When a robot's column turns too far, this lug on its turning ring must strike a steel stop in the base, 300 mm from the turning axis, with up to 40 kN along the circle. Heights count from the ring's underside: the ring has a radius of 244 mm and holes for M16 screws on a 452 mm circle, at 10° and 30° to each side of the lug's middle, and below it a round body of 212 mm radius goes on down. The lug swings through a groove in the base that is open from 32 mm below to 20 mm above the underside and out to a radius of 328 mm, while inside a radius of 240 mm there is room down to 40 mm below; 1,500 are needed a year.

Flame-cut S355 plate, 40 mm thick, gives the whole outline in one cut. Only the step, the hollow inner edge and the screw seats are milled.

The nose is a 22 mm radius centred on the 300 mm circle, so it meets the stop squarely and ends 6 mm short of the groove's wall. The plate is milled down to 26 mm where it lies under the ring. Outside the ring it keeps its full 40 mm, from 26 mm below the underside to 14 mm above.

The weakest section is at that step, 53 mm from the force, about 63 mm wide and 26 mm thick: 40,000 × 53 / (26 × 63² / 6) = 123 MPa, about a third of the yield stress.

Wings spread the pull over four M16 screws, whose heads sit in 6 mm deep seats. The hollow inner edge follows the round body with 0.6 mm of play. A flame-cut edge in 40 mm plate can be a millimetre out, so this one is cut with 3 mm to spare and then milled to size.

The model, in CadQuery:

```python
"""Stop lug. The ring turns about z, and z = 0 is the lug's own lower face, 26 mm below the ring's underside."""

import math
import cadquery as cq


def polar(radius, angle, centre=(0, 0)):
    return (centre[0] + radius * math.cos(math.radians(angle)), centre[1] + radius * math.sin(math.radians(angle)))


def circle_of(count, d, start=0, centre=(0, 0)):
    return tuple(polar(d / 2, start + 360 * k / count, centre) for k in range(count))


def both_sides(half):
    """An outline that is symmetric about its first axis."""
    return [*half, *[(u, -v, *r) for u, v, *r in reversed(half) if v]]


CLEAR = {16: 17.5}
FLANGE_FROM = 42
CASE_POINTS = circle_of(18, 452, 10)
BASE_TOP = 228
STOP_LUG, LUG_BOTTOM, LUG_THICK = both_sides([(300, 0, 22), (265, 44, -22), (219, 75, 18), (191, 130, 18), (0, 0, -212.6)]), 244, 40
LUG_POINTS = [*CASE_POINTS[:2], *CASE_POINTS[-2:]]
SEAT_D, SEAT_DEPTH = 32, 6
POCKET_LEVEL = BASE_TOP + FLANGE_FROM - LUG_BOTTOM


def around(circles):
    """A sketch that runs anticlockwise round circles (u, v, radius) on their common tangents; a negative radius is a hollow."""
    runs = []
    for (u0, v0, r0), (u1, v1, r1) in zip(circles, [*circles[1:], circles[0]]):
        out = math.degrees(math.atan2(v1 - v0, u1 - u0) - math.acos((r0 - r1) / math.hypot(u1 - u0, v1 - v0)))
        runs.append((polar(r0, out, (u0, v0)), polar(r1, out, (u1, v1))))
    sketch = cq.Workplane("XY").moveTo(*runs[0][0])
    for (_, end), (onward, _) in zip(runs, [*runs[1:], runs[0]]):
        sketch = sketch.lineTo(*end).tangentArcPoint(onward, relative=False)
    return sketch.close()


pocket = cq.Workplane("XY", origin=(202, 0, POCKET_LEVEL)).rect(90, 330).extrude(LUG_THICK - POCKET_LEVEL)
seats = cq.Workplane("XY").pushPoints(LUG_POINTS).circle(SEAT_D / 2).extrude(SEAT_DEPTH)
holes = cq.Workplane("XY").pushPoints(LUG_POINTS).circle(CLEAR[16] / 2).extrude(LUG_THICK)

result = around(STOP_LUG).extrude(LUG_THICK).cut(pocket).cut(seats).cut(holes)
```
